A stiff cuff presses on the front and outer side of the calf when a knee exoskeleton helps its wearer to rise. Something soft must line it.

- The cuff's inner face is an arc of 65 mm radius, 48 mm wide.
- From the cuff's front edge, a strap slot begins after 109 degrees of arc and must stay open.
- The calf is drawn as a circle of 62 mm radius on the same centre, so 3 mm is left between leg and cuff when worn.
- Peak force between leg and cuff: 431 N, toward the front.
- The lining touches clothing and sweat, and wears out before the cuff does.
- Ten a year.

Foam sheet suits a lining that is replaced often: it is cut flat and follows the cuff's curve when stuck in, so it needs no tool of its own shape.

I choose 6 mm. Worn, the leg squeezes it to the 3 mm that is left, which keeps the cuff snug on calves that are not quite round.

The strip is as wide as the cuff, 48 mm, so no hard edge is left beside it. It covers 104 degrees, about 113 mm along its middle. It starts 3.5 degrees behind the cuff's front edge and stops at the strap slot, where it would otherwise get in the webbing's way.

If the forward-facing part of the pad took the whole force, the pressure would be 431 / (44 × 48) = 0.2 MPa. That is high for skin and for soft foam. A firmer grade keeps the foam from going flat, but none lowers this mean pressure on the skin. So the grade has to be settled by wearing it, with the drive's force raised from low in small steps. If it hurts before 431 N is reached, the drive must be held below the force at which it began to hurt, or the cuff must bear on more of the leg.

CAD program (OpenSCAD, mm):

```openscad
/*
Calf pad, drawn where it lies in the cuff: x toward the wearer, y to the front, z down the leg, with z = 0 at half the cuff's width.

The arc's centre is at (104, 14), not at the origin. Seen from it, the cuff's front edge is at 101 degrees, and the bar that the strap goes round is at 216.
*/

$fn = 360;

SLOT_W = 3.5;
BAR_D = 9;
CUFF_W = 48;
PAD_T = 6;  // the leg squeezes a pad to half
CALF_CENTRE = [104, 14];
CALF_BAND_R = 62;
CALF_FRONT = 101;
CALF_REAR = 216;

CALF_R = CALF_BAND_R + PAD_T / 2;

// Degrees of arc kept free for a strap slot, counted from the middle of the bar that the strap goes round.
function slot_angle(radius) = (BAR_D / 2 + SLOT_W) / radius * 180 / PI;

// A pad that lines an arc from the angle start to the angle end.
module pad(centre, radius, start, end, width = CUFF_W, thickness = PAD_T) {
    translate(centre)
        rotate([0, 0, start])
            rotate_extrude(angle = end - start)
                translate([radius - thickness, -width / 2])
                    square([thickness, width]);
}

module cuff_pad(centre, radius, front, rear) {
    pad(centre, radius, front + slot_angle(radius) / 2, rear - slot_angle(radius));
}

cuff_pad(CALF_CENTRE, CALF_R, CALF_FRONT, CALF_REAR);
```
